This plate closes the belly of a 250 mm racing quadcopter and ties its four arms together. From an origin amid the motors, with y aft, M3 posts stand on it at (±33.7, ±50.5), (±29.3, ±64.9), (±15.8, ±52.9), (±26, −86) and (±13.5, 79) mm, and board posts at (±15.25, ±15.25); 2.2 mm screws enter the side walls at (±21.7, 7), the walls being 50 mm apart over their outsides at the waist. A tail board's tab, 8 × 1.6 mm, drops in at y = 86, and a camera 19 mm wide dips in between y = −90 and −86. In a fall each post at x = ±15.8 pushes down with 1,070 N while its two outer neighbours together pull up with 1,340 N. The craft lands on damp grass, must stay light, and 2,000 plates are needed a year.

Light weight and high post loads call for carbon-fibre epoxy laminate, 3 mm thick. It is routed from flat sheet, so every feature is a through cut and 2,000 a year need no mould.

The outline is 50 mm wide at the waist, to match the walls, and flares at the arms. That leaves 2.6 mm of laminate outside the outermost post holes. Post holes are 3.2 mm for M3, and the wall screws pass through 2.4 mm.

The camera gets a window of 31 × 25 mm, which leaves 6 mm on each side. The tail tab's slot is 2 mm wide for a 1.6 mm board. Three windows of 18 × 22 mm take weight out of the middle, between the board posts and beyond them.

The post loads bend the plate between inner and outer posts. The outer ones pull 15.8 mm further out, so each arm brings 1,340 N × 15.8 mm = 21.2 N·m, and the two arms of a side 42.3 N·m. Along the centre line the windows and the slot leave 106 mm of laminate. In a plate of 1.5 mm, 6 × 42,300 / (106 × 1.5²) gives about 1,060 MPa, where the laminate breaks at 600 MPa. So the plate is 3 mm thick, which brings the stress down to about 265 MPa and adds some 20 g. The added 1.5 mm lies underneath, so that posts and boards keep their places, and M3 × 8 screws still reach 5 mm into the M3 posts. The 3 mm plate is still to be tested in the built frame.

CAD program (build123d, mm):

```python
"""Bottom plate."""

import math
from build123d import *

MOTOR_X, MOTOR_Y = 98, 78
ARM_SWEEP = 17
ROTORS = [("front right", -1, -1, 1, -39, 13, -57), ("front left", 1, -1, -1, 48, 19, -96),
          ("rear left", 1, 1, 1, -48, 56, -97), ("rear right", -1, 1, -1, 68, 48, -107)]
PLATE_T = 3  # at 1.5 the post loads of a fall would break it
M3_HOLE = 3.2
SMALL_SCREW_HOLE = 2.4
ROOT_U, ROOT_W, INNER_U = -69.5, 7.5, -86
ROOT_SCREWS = [(ROOT_U, -ROOT_W), (ROOT_U, ROOT_W), (INNER_U, 0)]
BODY_HALF, WAIST_Y = 25, 38.5
SLEEVE_R = 4.2
NOSE_Y, NOSE_HALF = -104.5, 30
TAIL_HALF = 17.5
BELLY_TAIL_Y = 95
NOSE_POST, TAIL_POST = (26, -86), (13.5, 79)
WALL_SCREW = (21.7, 7)
STACK_PITCH = 30.5  # the standard board stack
TAIL_BOARD_Y, TAIL_BOARD, TAIL_TAB, TAIL_PLAY = 86, (20, 1.6), 8, 0.4


def polar(radius, angle):
    return radius * math.cos(math.radians(angle)), radius * math.sin(math.radians(angle))


def on_body(u, w):
    """A point of the rear left arm, in the body's x and y."""
    c, s = polar(1, ARM_SWEEP)
    return MOTOR_X + u * c - w * s, MOTOR_Y + u * s + w * c


def both_sides(*points):
    return [(side * x, y) for x, y in points for side in (-1, 1)]


def four_corners(*points):
    return [(side * x, end * y) for _, side, end, *_ in ROTORS for x, y in points]


def outline(corners):
    """A face through corners (x, y) or (x, y, radius)."""
    with BuildSketch() as sketch:
        Polygon(*[c[:2] for c in corners], align=None)
        for x, y, radius in (c for c in corners if len(c) == 3):
            fillet(sketch.vertices().sort_by_distance((x, y))[0], radius)
    face = sketch.face()
    return face if face.normal_at().Z > 0 else -face


def about_y(half):
    """The corners of an outline whose +x half is given."""
    return half + [(-c[0], *c[1:]) for c in reversed(half) if c[0]]


def to_front(corners):
    return [(c[0], -c[1], *c[2:]) for c in reversed(corners)]


OUTER_POSTS, INNER_POSTS = four_corners(*[on_body(*p) for p in ROOT_SCREWS[:2]]), four_corners(on_body(*ROOT_SCREWS[2]))
ARM_POSTS = OUTER_POSTS + INNER_POSTS
BODY_POSTS = both_sides(NOSE_POST, TAIL_POST)
STACK_POSTS = four_corners((STACK_PITCH / 2, STACK_PITCH / 2))
FLARE = [(BODY_HALF, WAIST_Y, 3), (*on_body(ROOT_U + SLEEVE_R, -ROOT_W - 3), 4)]
ROOT_CORNER = (*on_body(ROOT_U + SLEEVE_R, ROOT_W + SLEEVE_R), 4)
NOSE_EDGE = [(22, NOSE_Y, 3), (NOSE_HALF, -97, 3), (NOSE_HALF, -77, 6)]
BODY_EDGE = [*to_front(FLARE), *FLARE, ROOT_CORNER, (TAIL_HALF, 76, 3)]

with BuildPart() as plate:
    with BuildSketch():
        add(outline(about_y([*NOSE_EDGE, *BODY_EDGE, (TAIL_HALF, BELLY_TAIL_Y, 6)])))
        add(outline(about_y([(15.5, -98, 2), (15.5, -73, 2)])), mode=Mode.SUBTRACT)  # room for the camera to tilt
        with Locations((0, -32), (0, 0), (0, 32)):  # lightening windows
            RectangleRounded(18, 22, 4, mode=Mode.SUBTRACT)
        with Locations((0, TAIL_BOARD_Y)):
            SlotCenterToCenter(TAIL_TAB + 0.2, TAIL_BOARD[1] + TAIL_PLAY, mode=Mode.SUBTRACT)
    extrude(amount=PLATE_T)
    with Locations(*ARM_POSTS, *BODY_POSTS, *STACK_POSTS):
        Hole(M3_HOLE / 2)
    with Locations(*both_sides(WALL_SCREW)):
        Hole(SMALL_SCREW_HOLE / 2)

result = plate.part
```
